- Weather cover for an all-round 77 GHz radar on top of a spraying quadcopter.
- Datum: the shoulder that the cover stands on; z up along the radar's axis.
- A spigot rises 14 mm from the shoulder, 88 mm across at its foot and 87.4 at its top. It has 2.3 mm pilot holes at the front and back, 5.5 mm up. The shoulder is 94 mm across, and meets the spigot in a 0.8 mm radius.
- The radar stands on the spigot: 72 mm across up to z = 34, then 66 mm, with its top at z = 82. Nothing may touch it.
- The beam leaves all round, so the cover must look alike to it in every direction.
- It must come off for service.
- Sun, rain, pesticide, and hands that grab it.
- 400 a year.

A beam that leaves all round asks for a plain round cup with an even wall and no ribs. The wall is 2.5 mm from just above the foot to the top. How much signal it costs at 77 GHz is still to be tested.

ASA passes radar, where metal wouldn't, and keeps its strength in sun. It is injection moulded, and the sides taper by about 1 degree so that the cup leaves its core.

The foot is a thicker band, 94 mm across, that slips over the spigot with 0.2 mm of play a side. Two screws through 3.2 mm holes enter the pilot holes from the side, so no hole faces the rain.

At 95 mm high, the cup stays 10.5 mm above the radar and at least 6 mm clear of its sides. The gate is in the band's side at the back, off the rim that has to sit flat.

The model, in CadQuery:

```python
"""Radar cap."""

import cadquery as cq

ROOT_R = 0.8
NOSE_TOWER_D = 88
NOSE_TOWER_Z = (134, 229)

r, high = NOSE_TOWER_D / 2, NOSE_TOWER_Z[1] - NOSE_TOWER_Z[0]

part = (
    cq.Workplane("XZ")
    .polyline([
        (r + ROOT_R, 0),
        (r + 3, 0),
        (r + 2.7, 16),
        (r + 0.8, 18.5),
        (r - 0.5, high),
        (0, high),
        (0, high - 2.5),
        (r - 3, high - 2.5),
        (r - 1.7, 17),
        (r - 0.1, 15),
        (r + 0.2, ROOT_R),
    ])
    .close()
    .revolve(360, (0, 0), (0, 1))
)
part = part.faces(">Z").edges().fillet(5)
part = part.faces("|Z").faces(">Z[-2]").edges().fillet(2.5)

holes = cq.Workplane("XZ", origin=(0, 0, 5.5)).circle(3.2 / 2).extrude(r + 3, both=True)

result = part.cut(holes)
```
